This part hangs a motor wheel under a steering gear. Distances run outward along the axle from the wheel's middle, and the steering axis rises through that point. The part's origin lies on the axle, 42 mm out.

The tyre is 200 x 70. The hub gearbox has its flange at 42 mm: 130 diameter, an 80 spigot, six M6 on a 114 circle. The motor has the same flange and bolts on from the other side. Its shaft stands out 32 mm, and the gearbox's socket ends 12 mm behind the gearbox flange.

The gear's flat underside is 113 mm above the axle. It offers M8 threads 88 mm out, at ±30 and ±56 to the sides. At 52 mm out it takes two M8 from above at ±56 and dowels of 6 at ±42. The motor's cables rise about 92 mm out, into a groove 32 wide.

The floor pushes up with 6 kN, and the tread pulls with 1.2 kN. One per robot, 150 a year.

The motor's shaft sets the thickness. With 32 mm of shaft and 12 mm of socket behind the flange, the two flanges must stand 20 mm apart, so the upright is 20 thick.

The wheel's load acts 52 mm from the upright's middle, which is 312 N m. Through the upper flange screws about 123 mm of width remains, and the stress is 38 MPa. 7075 leaves plenty for knocks at door sills and gives good M8 threads.

The load also tries to tip the leg off the gear, because it acts outside the joint. I extend the top into a foot 58 mm deep and 20 thick, with a second row of four M8. Tipping about the inner edge, that row holds 6 kN x 42/46 = 5.5 kN, or 1.4 kN a screw.

A 32 mm notch in the foot lets the cables up. The lower end is round, 136 across, to suit the flanges. It is milled from a block in three set-ups and anodised.

The model, in FreeCAD:

```python
"""Drive leg."""

import math
import FreeCAD as App
import Part
from FreeCAD import Vector

DRIVE_D = 200
LEG_FACE = 42
LEG_T = 20
LEG_R = 68
LEG_BORE = 80
LEG_PCD = 114
LEG_FOOT, FOOT_ROW, FOOT_SCREWS, LEG_SCREWS, LEG_DOWELS = (58, 20), 88, (-56, -30, 30, 56), (-56, 56), (-42, 42)
CABLE_WAY = (32, 9, 96)
GEAR_Z = 213
PITCH = {3: 0.5, 4: 0.7, 5: 0.8, 6: 1, 8: 1.25, 10: 1.5, 12: 1.75}
CLEAR = {3: 3.4, 4: 4.5, 5: 5.5, 6: 6.6, 8: 9, 10: 11, 12: 13.5}
X = Vector(1, 0, 0)
Y = Vector(0, 1, 0)
Z = Vector(0, 0, 1)


def sin(a):
    return math.sin(math.radians(a))


def cos(a):
    return math.cos(math.radians(a))


def polar(r, a):
    return r * cos(a), r * sin(a)


def circle_of(count, pcd, start=0):
    return [polar(pcd / 2, start + 360 * k / count) for k in range(count)]


def holes(points, d, depth, direction):
    """Drills that start at the points and run along the direction."""
    return [Part.makeCylinder(d / 2, depth, p, direction) for p in points]


def tapped(points, d, depth, direction):
    """Blind threads, with the tap drill's run-out beneath."""
    return holes(points, d, depth, direction) + holes(points, tap_drill(d), depth + 2.5 * PITCH[d], direction)


def tap_drill(d, pitch=None):
    return round(d - (pitch or PITCH[d]) + 0.01, 1)


LEG_TOP = GEAR_Z - DRIVE_D / 2
LEG_MIDDLE = LEG_FACE + LEG_T / 2
FOOT_FILLET, FOOT_NOTCH, NOTCH_R = 3, 32, 8


def make_drive_leg():
    """Its origin lies on the wheel's axis at the gearbox's flange, 42 out from the wheel's middle; y is up and z points outward. A wide foot bears on the gear, with a row of screws at each edge."""
    reach, t = LEG_FOOT

    # the plate and its foot, in profile, with the fillet in the inner corner
    inner, r = LEG_TOP - t, FOOT_FILLET
    fillet_start = Vector(-LEG_R, inner, LEG_T + r)
    fillet_middle = Vector(-LEG_R, inner - r + r * cos(45), LEG_T + r - r * sin(45))
    fillet_end = Vector(-LEG_R, inner - r, LEG_T)
    lines = Part.makePolygon([
        fillet_end,
        Vector(-LEG_R, 0, LEG_T),
        Vector(-LEG_R, 0, 0),
        Vector(-LEG_R, LEG_TOP, 0),
        Vector(-LEG_R, LEG_TOP, reach),
        Vector(-LEG_R, inner, reach),
        fillet_start,
    ])
    arc = Part.Arc(fillet_start, fillet_middle, fillet_end).toShape()
    leg = Part.Face(Part.Wire(lines.Edges + [arc])).extrude(X * (2 * LEG_R))

    # the round end
    left, right = Vector(-LEG_R, 0, 0), Vector(LEG_R, 0, 0)
    half_round = Part.Wire([
        Part.Arc(left, Vector(0, -LEG_R, 0), right).toShape(),
        Part.LineSegment(right, left).toShape(),
    ])
    leg = leg.fuse(Part.Face(half_round).extrude(Z * LEG_T)).removeSplitter()

    leg = leg.cut(Part.makeCylinder(LEG_BORE / 2, LEG_T))
    rims = [e for e in leg.Edges if isinstance(e.Curve, Part.Circle) and abs(e.Curve.Radius - LEG_BORE / 2) < 0.01]
    leg = leg.makeChamfer(0.5, rims)

    cuts = holes([Vector(x, y, 0) for x, y in circle_of(6, LEG_PCD)], CLEAR[6], LEG_T, Z)
    cuts += tapped([Vector(x, LEG_TOP, LEG_T / 2) for x in LEG_SCREWS], 8, 18, -Y)
    cuts += holes([Vector(x, LEG_TOP, LEG_T / 2) for x in LEG_DOWELS], 6, 12, -Y)
    foot_z = LEG_T / 2 + FOOT_ROW - LEG_MIDDLE
    cuts += holes([Vector(x, LEG_TOP, foot_z) for x in FOOT_SCREWS], CLEAR[8], t, -Y)

    # the motor's cables rise here
    notch = Part.makeBox(CABLE_WAY[0], t + 1, reach, Vector(-CABLE_WAY[0] / 2, LEG_TOP - t - 1, FOOT_NOTCH))
    corners = [e for e in notch.Edges if abs(e.BoundBox.YLength - (t + 1)) < 0.01]
    cuts.append(notch.makeFillet(NOTCH_R, corners))

    return leg.cut(cuts)


result = make_drive_leg()
Part.show(result)
```
